Between a servo motor's brake housing and its encoder cover sits a bracket that backs the rear bearing's spring and carries the encoder board. Sizes run rearward from the housing's joint face, z = 0, on the shaft axis. Places and angles are as seen from the housing, with x to the right, y up and angles counter-clockwise from x.

- Housing: spigot 78, 3 long, sealed by a 1.5 O-ring; M3 threads at radius 28.5, at 30°, 150° and 270°.
- Four M4 screws at (40.5, 24.5) and every quarter turn pass from cover to housing.
- Wave washer, 34 to 41 across, pushes 45 N on a flat at z = 3.
- A 19 mm hub turns through the middle. Its code disc, 41 across, ends at z = 16.
- Board, 57 across, front face at z = 19: M2.5 screws at radius 25, at 90°, 210° and 330°; 2.5 mm dowels at 120° and 300°.
- Cover: bore 71, joint at z = 10, same O-ring cord.
- About 105 °C; 6,000 a year.

The board's height and squareness matter most, since its sensors read the disc across a small gap. Five posts, 13 mm tall, rise from a 3 mm web. They are cast in one piece with it in A380, 6.9 mm thick at the foot and 6.0 at the top for draft. One turning cut faces all five and forms the cover's spigot, so the board's seat is square to the spigot. Its height and its squareness to the shaft hang on the front, which is cut from the other side: the joint face and the recess must be finished first, and the bracket held on them for this cut.

Three posts are tapped M2.5. Two take pressed dowels, in holes reamed 0.02 under size. The posts clear the code disc by more than 1 mm.

On the front, a 78 mm recess, 3 deep, fits the housing and gives the wave washer its flat. A step at its mouth, 2 wide and 1.2 deep, squeezes the O-ring by 20 %. The centre hole is 22 mm, narrowing slightly with draft, and leaves 1.3 mm round the hub. Its three M3 screws hold the bracket while the encoder is set.

The model, in CadQuery:

```python
"""Rear bracket. Here z points forward and the housing's joint face is at z = -162, so the brief's z is -162 minus the z used here."""

from math import cos, radians, sin, tan
import cadquery as cq

SIDE = 100
SPIGOT_PLAY = 0.06
STOCK = 0.5
SEAL_WIDE = 2
SEAL_DEEP = 1.2
LEAD_IN = 0.4
THREADS = {2.5: (2.05, 0.45, 2.9), 3: (2.5, 0.5, 3.4), 4: (3.3, 0.7, 4.5), 5: (4.2, 0.8, 5.5), 8: (6.8, 1.25, 9)}
DRILL_POINT = 140
DOWEL_FIT = 0.02  # a dowel's hole is reamed so much under its size
HOUSING_END = -162
ROUND_R = 43
LUG_BLEND = 3
LUG_X, LUG_Y, LUG_SCREW = 44.5, (14, 28.5), (40.5, 24.5)
LUG_POCKET = (39.7, 18.3)
LUG_POCKET_D = 4.4
REAR_SPIGOT_D = 78
REAR_SPIGOT_Z = -165
BRACKET_END, BRACKET_FLOOR = -172, -168
BRACKET_SCREW_R, BRACKET_SCREW_ANGLE, BRACKET_HOLE_D = 28.5, 30, 22
COVER_SPIGOT_D, COVER_SPIGOT_Z, BRACKET_RECESS_R = 71, -174.5, 32.5
POST_R, POST_ANGLE, POST_D, POST_Z = 25, 90, 6, -181  # leaves 1.5 between code disc and read heads
DOWEL = (2.5, 6)
DOWEL_HOLE = 4.5
DOWEL_ANGLE = 120


def polar(r, angle):
    return r * cos(radians(angle)), r * sin(radians(angle))


def ring_of(r, count, start=0):
    return [polar(r, start + k * 360 / count) for k in range(count)]


def lean(depth, angle):
    return depth * tan(radians(angle))


def level(z):
    return cq.Workplane("XY", origin=(0, 0, z))


LUGS, LUG_POCKETS = ([(x, y), (-y, x), (-x, -y), (y, -x)] for x, y in (LUG_SCREW, LUG_POCKET))
BRACKET_SCREWS = ring_of(BRACKET_SCREW_R, 3, BRACKET_SCREW_ANGLE)
POSTS = ring_of(POST_R, 3, POST_ANGLE)
DOWELS = ring_of(POST_R, 2, DOWEL_ANGLE)
POST_HOLE = (2.5, 5.5, 6.5)


def half_section(*points):
    """A closed outline of (radius, z), to be revolved about z."""
    return cq.Workplane("XZ").polyline(points).close()


def copies(piece, places):
    """The same piece at each of the (x, y) places."""
    return level(0).pushPoints(places).eachpoint(lambda loc: piece.val().moved(loc))


def tapped(d, thread_deep, drill_deep):
    """A blind tapped hole that goes up from z = 0."""
    core = THREADS[d][0] / 2
    return half_section((0, 0), (d / 2, 0), (d / 2, thread_deep), (core, thread_deep), (core, drill_deep),
                        (0, drill_deep + lean(core, 90 - DRILL_POINT / 2))).revolve()


def taper_pin(d, z0, z1, draft):
    """A cast boss or cored hole: d across at z0, narrowing toward z1."""
    return half_section((0, z0), (d / 2, z0), (d / 2 - lean(abs(z1 - z0), draft), z1), (0, z1)).revolve()


def seal_recess(d, mouth, deep, way):
    """The bore that takes a spigot, with the recess for its O-ring; way is the direction into the piece."""
    r, seat = d / 2, mouth + way * SEAL_DEEP
    return half_section((0, mouth), (r + SEAL_WIDE, mouth), (r + SEAL_WIDE, seat), (r + 0.3, seat), (r, seat + way * 0.3),
                        (r, mouth + way * deep), (0, mouth + way * deep))


def lug_outline():
    """The round rear section with its four screw lugs, which are blended in at their roots."""
    lug = cq.Sketch().rect(20, LUG_Y[1] - LUG_Y[0]).vertices().fillet(1.5)
    places = [cq.Location((0, 0, 0), (0, 0, 1), 90 * k) * cq.Location((LUG_X - 10, sum(LUG_Y) / 2, 0)) for k in range(4)]
    outline = cq.Sketch().circle(ROUND_R).push(places).face(lug).clean().reset()
    return level(0).add(outline.wires().val()).toPending().offset2D(LUG_BLEND).offset2D(-LUG_BLEND)


def bracket_casting():
    front, rear = HOUSING_END + STOCK, BRACKET_END - STOCK
    return (
        lug_outline().extrude(rear - front, taper=1).translate((0, 0, front))
        .union(taper_pin(COVER_SPIGOT_D + 2 * STOCK + 0.2, rear, COVER_SPIGOT_Z - STOCK, 2))
        .cut(taper_pin(2 * BRACKET_RECESS_R + 0.6, COVER_SPIGOT_Z - STOCK, BRACKET_FLOOR, 3))
        .cut(taper_pin(BRACKET_HOLE_D, BRACKET_FLOOR, REAR_SPIGOT_Z + STOCK, 3))
        .union(copies(taper_pin(POST_D + 0.9, BRACKET_FLOOR, POST_Z - STOCK, 2), POSTS + DOWELS))
        .cut(copies(taper_pin(LUG_POCKET_D - 0.8, front, BRACKET_END + 2, 3), LUG_POCKETS))
    )


spigot = (COVER_SPIGOT_D - SPIGOT_PLAY) / 2
bracket = (
    bracket_casting()
    .cut(level(HOUSING_END).circle((SIDE + 20) / 2).extrude(1))
    .cut(seal_recess(REAR_SPIGOT_D, HOUSING_END, HOUSING_END - REAR_SPIGOT_Z, -1).revolve())
    .cut(half_section((SIDE, BRACKET_END), (spigot, BRACKET_END), (spigot, COVER_SPIGOT_Z + LEAD_IN), (spigot - LEAD_IN, COVER_SPIGOT_Z),
                      (BRACKET_RECESS_R - 1, COVER_SPIGOT_Z), (BRACKET_RECESS_R - 1, POST_Z), (0, POST_Z), (0, POST_Z - 1),
                      (SIDE, POST_Z - 1)).revolve())
    .cut(level(0).pushPoints(LUGS).circle(THREADS[4][2] / 2).extrude(-2 * SIDE))
    .cut(level(BRACKET_FLOOR).pushPoints(BRACKET_SCREWS).circle(THREADS[3][2] / 2).extrude(4))
    .cut(copies(tapped(*POST_HOLE).translate((0, 0, POST_Z)), POSTS))
    .cut(level(POST_Z).pushPoints(DOWELS).circle((DOWEL[0] - DOWEL_FIT) / 2).extrude(DOWEL_HOLE))
)

result = bracket
```
